Five darts leave a toy launcher through this part, which also houses their catches. Datum: launcher axis, front face of the catch plate; z forward, mm.

- **Darts:** shafts 4.4 across, on a radius of 10.3, every 72° from 0°. Each cup starts at z 36 or beyond. Each cocked dart pulls its catch forward with 12 N.
- **Catches:** 9 wide, 2.8 thick, sliding radially under the darts. At rest they end at radius 14, and they need 1.6 of travel. Springs 2.6 across and 7.2 long stand behind them.
- **Cam:** in the middle, radius 5.7, 2.8 thick, with a gate mark on its front within radius 3.
- **Catch plate and magazine:** the plate is 1.4 thick, the magazine behind it. Both have holes at 108° and 252°, 3.0 across in the plate and 2.9 in the magazine, and screw holes for 2.6 at 36°, 180° and 324°, all on radius 12.5.
- **Housing:** inside radius 23 up to z 5, then a snout of radius 15.2 to z 20.5.

The muzzles show. 100,000 a year.

The muzzles are on show and the springs stay loaded for long spells, so this is tinted polycarbonate, injection-moulded along the axis.

A disc of radius 22.3 has five slots 3 mm deep and 9.2 wide, running out to radius 15.6. Narrower pockets behind them seat the springs. The remaining 1.4 mm floor takes the catches' pull, 60 N with all five cocked, and the barrels stiffen it round each hole. Slot corners are rounded against cracking. A shallow dish clears the cam's gate mark.

The barrels are 8.7 across at the root, so they stay within radius 14.7 and pass the snout. Their bores open from 4.8 to 5.3 toward the muzzle, which frees core and dart. Five webs tie them together.

Two 3 mm dowels press into the catch plate, so the catches are shut in before assembly. Their tapered ends reach 7.5 mm back to find the magazine. Three screws then go in from the front.

The part in CadQuery (millimetres):

```python
"""Barrel block. Five barrels on a floor; under it are the slots of the catches and their springs. It is filled with these upward, and the catch plate is pressed on its dowels.
Z (w in the helpers) runs forward along the launcher's axis; the front face of the catch plate, the brief's z 0, lies at Z = 88.2."""

import math
import cadquery as cq

RIB_DRAFT = 0.6
CORNER_R, ROOT_R = 0.9, 0.5  # inside corners: between walls, and at the roots of bosses and ribs
GAP = 0.2  # between mouldings that nest or run
PRESS = 0.06  # a peg over its hole
PEG_D = 3
CLEAR_D = 2.9
BARRELS, BARREL_R, BARREL_D, BARREL_BORE, BARREL_END = 5, 10.3, 8.2, 4.8, 117
LAUNCHER_R, PLATE_T, CATCH_S, CATCH_SLOT = 22.3, 1.4, 88.2, 3
CATCH_W = 9
CATCH_END = 14
CATCH_TRAVEL = 1.6
CATCH_SPRING = (0.25, 2.6, 8, 10, 7.2)
MAGAZINE_S = CATCH_S - PLATE_T
CAM_RELIEF = (6.6, 0.6)  # the barrel block's floor is dished over the cam's gate mark: diameter, depth
DOWEL_ANGLES = (108, 252)
DOWEL_L = 7.5
BARREL_WEB, BARREL_WEB_S = 1.2, 108  # five webs meet between the barrels
LAUNCHER_SCREW_R = 12.5
LAUNCHER_SCREW_ANGLES = (36, 180, 324)


def tan(degrees):
    return math.tan(math.radians(degrees))


def polar(radius, degrees):
    return radius * math.cos(math.radians(degrees)), radius * math.sin(math.radians(degrees))


def cone(at, d, low, high, draft):
    """A round feature along w, d across at its low end."""
    return cq.Solid.makeCone(d / 2, d / 2 - (high - low) * tan(draft), high - low, cq.Vector(*at, low), cq.Vector(0, 0, 1))


def hole(at, d, low, high):
    """A hole that the cavity forms, d across at its low end."""
    return cone(at, d, low, high, -RIB_DRAFT)


def lead_in(at, d, low, high):
    """A straight peg, chamfered at its low end."""
    return turned([(0, low), (d / 2 - 0.2, low), (d / 2, low + 0.4), (d / 2, high), (0, high)]).translate((*at, 0))


def turned(profile):
    """A body of revolution about Z from its half section (radius, z)."""
    return cq.Workplane("XZ").polyline(profile).close().revolve(360, (0, 0, 0), (0, 1, 0))


def ring(body):
    """A body repeated about Z, once for each barrel."""
    bodies = body
    for k in range(1, BARRELS):
        bodies = bodies.union(body.rotate((0, 0, 0), (0, 0, 1), 360 * k / BARRELS))
    return bodies


def off_axis(edge):
    """The distance of an edge's centre from Z."""
    return math.hypot(edge.Center().x, edge.Center().y)


def barrel_spots(radius=BARREL_R, offset=0):
    return [polar(radius, offset + 360 * k / BARRELS) for k in range(BARRELS)]


LAUNCHER_SCREWS, DOWELS = ([polar(LAUNCHER_SCREW_R, angle) for angle in angles] for angles in (LAUNCHER_SCREW_ANGLES, DOWEL_ANGLES))
BARREL_FLOOR = CATCH_S + CATCH_SLOT + PLATE_T


def barrel_cluster():
    """The five barrels and the webs that tie them together."""
    low = BARREL_FLOOR - GAP
    height = BARREL_WEB_S - low
    web = (
        cq.Workplane("XY", origin=(0, 0, low))
        .center(BARREL_R / 2, 0)
        .rect(BARREL_R + BARREL_WEB, BARREL_WEB + 2 * height * tan(RIB_DRAFT))
        .extrude(height, taper=RIB_DRAFT)
    )
    cluster = (
        ring(web)
        .edges()
        .filter(lambda edge: edge.Length() > BARREL_R + 1 and off_axis(edge) < BARREL_R / 2)
        .fillet(CORNER_R)
    )
    for at in barrel_spots():
        cluster = cluster.union(cone(at, BARREL_D + 0.5, low, BARREL_END, RIB_DRAFT))
    # the corners between webs and barrels
    return (
        cluster.edges()
        .filter(lambda edge: edge.Length() > BARREL_R and 0.5 * BARREL_R < off_axis(edge) < 0.65 * BARREL_R)
        .fillet(CORNER_R)
    )


stop, seat = CATCH_END + CATCH_TRAVEL, CATCH_END + CATCH_SPRING[4]
base = cq.Workplane("XY", origin=(0, 0, CATCH_S))

# slots of the catches and their springs
slot = base.box(stop, CATCH_W + GAP, CATCH_SLOT, centered=(False, True, False)).union(
    base.box(seat, CATCH_SPRING[1] + 0.4, CATCH_SLOT, centered=(False, True, False))
)
slots = ring(slot).edges("|Z").fillet(ROOT_R + 0.1)
pockets = base.pushPoints(barrel_spots(18.3, 180 / BARRELS)).circle(2.4).extrude(CATCH_SLOT)

ceiling = CATCH_S + CATCH_SLOT
block = (
    turned([(0, CATCH_S), (LAUNCHER_R - 0.1, CATCH_S), (LAUNCHER_R, BARREL_FLOOR), (0, BARREL_FLOOR)])
    .cut(slots)
    .cut(pockets)
    .edges(cq.selectors.BoxSelector((-LAUNCHER_R, -LAUNCHER_R, ceiling - 0.01), (LAUNCHER_R, LAUNCHER_R, ceiling + 0.01)))
    .fillet(ROOT_R)
)

# barrels, rounded at their roots
block = (
    block.union(barrel_cluster())
    .edges(cq.selectors.BoxSelector((-20, -20, BARREL_FLOOR - 0.1), (20, 20, BARREL_FLOOR + 0.1), boundingbox=True))
    .fillet(ROOT_R)
)

relief = base.circle(CAM_RELIEF[0] / 2).extrude(CATCH_SLOT + CAM_RELIEF[1]).faces(">Z").edges().fillet(ROOT_R)
block = block.cut(relief)

for at in DOWELS:
    dowel = lead_in(at, PEG_D + PRESS, MAGAZINE_S - 0.2, CATCH_S).union(cone(at, PEG_D - 0.6, CATCH_S - DOWEL_L, MAGAZINE_S, -1.5))
    block = block.union(dowel)
for at in barrel_spots():
    block = block.cut(hole(at, BARREL_BORE, BARREL_FLOOR - PLATE_T, BARREL_END))
for at in LAUNCHER_SCREWS:
    block = block.cut(hole(at, CLEAR_D, CATCH_S, BARREL_FLOOR))

result = block
```
